A robot's wrist pitches 120° each way. Beyond that, a steel pin fixed to the forearm reaches the end of a curved slot in the wrist. One buffer in each end of the slot must soften that.

- Slot: 9 mm wide, 6 mm deep, on radius 31 mm, with round ends
- Pin: Ø7, reaching 5 mm into the slot
- At 120° the pin's centre is 5.6 mm from the centre of the slot's round end; the buffer must not be touched yet
- At 128.9° the wrist would strike the forearm, which must not happen
- Load: the drive's peak of 25 N m; in a runaway, 5 J once, after which the buffer may be renewed
- Greasy surroundings
- 1,600 a year

Between first touch and a crash there are only about 4 mm, so the buffer must be stiff, yet give. I choose polyurethane rubber of 95 Shore A. At peak torque the pin presses with 25 / 0.031 = 806 N.

The back is a half round, 8.8 mm across, which fits the slot's end with 0.2 mm to spare for glue. The front is flat, so the pin meets the same face wherever it lies across the slot. From back to front it is 6 mm long. The pin then touches about 0.5 mm, or 1°, past the working range.

It is 6 mm thick and fills the slot's depth. From 121° to 128.9° the pin travels 4.3 mm, which would leave 1.7 mm of rubber. Whether 5 J is used up before that is to be tested.

The outline is the same through its thickness, so it is cut from sheet by water jet, to ±0.1 mm. A steel-rule die would leave hollow sides in rubber this thick and hard, and stray by more than the 0.2 mm that the slot has to spare.

The part in OpenSCAD (millimetres):

```openscad
// J5 buffer.

$fn = 96;

BUFFER_W = 8.8;
BUFFER_T = 6;
BUFFER_L = 6;
BUFFER_FACE = BUFFER_L - BUFFER_W / 2;
eps = 0.01;

// Its round back lies in the slot's end, and its flat face, toward +y, meets the pin
module j5_buffer() {
    linear_extrude(BUFFER_T)
        difference() {
            hull()
                for (y = [0, 2 * BUFFER_FACE])
                    translate([0, y])
                        circle(d = BUFFER_W);
            translate([-BUFFER_W / 2 - eps, BUFFER_FACE])
                square([BUFFER_W + 2 * eps, BUFFER_L + eps]);
        }
}

j5_buffer();
```
